In a helicopter trainer, a motor's crank works the collective lever through a push rod with a ball joint at each end. What is wanted is the piece between the joints.

- The ball centres are 190 mm apart.
- Each joint has a male M8 shank. From the ball's centre, its thread begins at 19 mm and its tip is at 42 mm. A 4 mm lock nut goes on it first.
- The length must be adjustable by a few millimetres when the lever is set.
- A pilot who hauls on the lever puts 2 kN on the rod, in push or pull.
- It works inside a dry deck. One is needed per trainer, 30 a year.

Both joints have male threads, so the rod is a plain bar tapped M8 at each end. It is 138 mm long and starts 26 mm from each ball, which leaves room for the lock nut. The shanks then enter by 16 mm, two diameters. The threads are 20 mm deep, so each joint can be screwed in by 3 mm more to set the length, until its lock nut runs out of thread.

A diameter of 14 mm leaves 3 mm of wall round the thread. That is the weakest section: 104 mm², or 19 MPa at 2 kN. Buckling is far off: π² × 69,000 × 1,886 / 190² = 36 kN. Steel would add mass for no gain, so it is 6061 bar, faced, drilled and tapped on the lathe.

The model, in CadQuery:

```python
"""Collective rod."""

import math
import cadquery as cq

PITCH = {3: 0.5, 4: 0.7, 5: 0.8, 6: 1, 8: 1.25, 10: 1.5, 12: 1.75, 16: 2}
TAP_DRILL = {3: 2.5, 4: 3.3, 5: 4.2, 6: 5, 8: 6.8, 10: 8.5, 12: 10.2, 16: 14}
DRILL_POINT = 140
LINK_TAP = 20
LINK_D = 14
LINK_GAP = 26
LINK_L = {"Push rod": 140, "Collective rod": 190}  # ball to ball


def point_of(d):
    return d / 2 / math.tan(math.radians(DRILL_POINT / 2))


def tap_drill_depth(d, depth):
    return depth + 3 * PITCH[d]


def tapped(d, depth):
    """A blind tapped hole down from z = 0, with the tap drill's run-on."""
    core, end = TAP_DRILL[d], -tap_drill_depth(d, depth)
    return (
        cq.Workplane("XZ")
        .polyline([
            (0, end - point_of(core)),
            (core / 2, end),
            (core / 2, -depth),
            (d / 2, -depth),
            (d / 2, 0),
            (0, 0),
        ])
        .close()
        .revolve(360, (0, 0, 0), (0, 1, 0))
    )


piece = "Collective rod"

length = LINK_L[piece] - 2 * LINK_GAP
hole = tapped(8, LINK_TAP)
rod = (
    cq.Workplane("XY")
    .circle(LINK_D / 2)
    .extrude(length)
    .faces("<Z or >Z")
    .edges()
    .chamfer(0.5)
    .cut(hole.rotate((0, 0, 0), (1, 0, 0), 180))
    .cut(hole.translate((0, 0, length)))
)

result = rod
```
